A portal's carriage deck stands on guide blocks hidden under a rail cover, and this part joins one block to the deck through the cover's 50 mm slot. From the slot's middle and the block's top, the block is centred 65 mm aside, is 70 mm wide and has M8 threads on a 50 × 50 mm square; the cover's roof starts 32.5 mm up, the deck's seat lies 46 mm up with two M12 screws 110 mm apart along the slot, and an oil line comes down midway between them. The load is up to 6 kN upward from the block, either end must take a stop plate, hit by a buffer with 12 kN, on two M6 screws 66 mm apart, centred on the block and 12.5 mm up, and 240 are needed a year amid dust.

The block is off to one side of the slot, so the part becomes an L: a foot under the roof and a neck through the slot. I mill it from an S235 block and locate it on the first bearing face to mill the second, which keeps the two parallel.

The neck is 40 wide, 5 clear of each slot edge. The foot is 25 thick, 7.5 below the roof. At the neck's face it carries 6 kN × 45 mm = 270 N m, or 270,000/(140 × 25²/6) = 19 MPa. The same offset pulls the two M12 screws with 6 × 45/20 = 13.5 kN; a buffer's 12 kN shears each with 6 kN along and 12 × 65/110 = 7.1 kN across.

The M8 heads sink 10 into the foot, so they clear the roof. A 5.5 hole down the neck passes the oil line. Both ends have the M6 threads, so one piece fits every position.

The part in OpenSCAD (millimetres):

```openscad
// X riser. Its neck passes through the slot of the rail cover; its foot reaches under the roof to the block.

$fn = 96;
eps = 0.01;

PITCH_6 = 1;
CLEAR_8 = 9;
SINK_8 = 15;  // counterbores

GUIDE_35_BLOCK_H = 55;
GUIDE_35_HOLES = 50;
GRIND = 0.5;
STRIKER_HOLES = 66;
OIL_WAY = 5.5;
GUIDE_PAD_T = 20 - GRIND;
GUIDE_Y = -65;  // under the cover's roof, 23 clear of its slot
BUFFER_Z = 76;
RISER = [140, 86, 46];
RISER_NECK = 40;
RISER_FOOT = 25;
RISER_SCREWS = 110;
BLOCK_SCREW_GRIP = 15;
X_STRIKER_Z = BUFFER_Z - GUIDE_PAD_T - GUIDE_35_BLOCK_H;

length = RISER[0];
wide = RISER[1];
high = RISER[2];

function pair(size) = [-size, size];

module through(d) {
    translate([0, 0, -eps])
        cylinder(d = d, h = high + 2 * eps);
}

// Thread to depth; the core drill goes three pitches further and ends in its point.
module blind_tap(d, pitch, depth) {
    core = (d - pitch) / 2;
    drilled = depth + 3 * pitch;
    rotate_extrude()
        polygon([
            [0, eps], [d / 2, eps], [d / 2, -depth], [core, -depth],
            [core, -drilled], [0, -drilled - 0.6 * core]
        ]);
}

module block_screw() {
    through(CLEAR_8);
    translate([0, 0, BLOCK_SCREW_GRIP])
        cylinder(d = SINK_8, h = high);
}

// Places on the rear and the front face of the riser.
module both_ends(y, z) {
    for (a = [180, 0])
        translate([0, y, z])
            rotate([0, 0, a])
                translate([length / 2, 0, 0])
                    rotate([90, 0, 90])
                        children();
}

difference() {
    union() {
        translate([-length / 2, GUIDE_Y - wide / 2, 0])
            cube([length, wide / 2 - GUIDE_Y, RISER_FOOT]);
        translate([-length / 2, -RISER_NECK / 2, 0])
            cube([length, RISER_NECK, high]);
    }

    for (x = pair(GUIDE_35_HOLES / 2), y = pair(GUIDE_35_HOLES / 2))
        translate([x, GUIDE_Y + y, 0])
            block_screw();

    for (x = pair(RISER_SCREWS / 2))
        translate([x, 0, 0])
            through(12);

    through(OIL_WAY);

    both_ends(GUIDE_Y, X_STRIKER_Z)
        for (x = pair(STRIKER_HOLES / 2))
            translate([x, 11, 0])
                blind_tap(6, PITCH_6, 14);
}
```
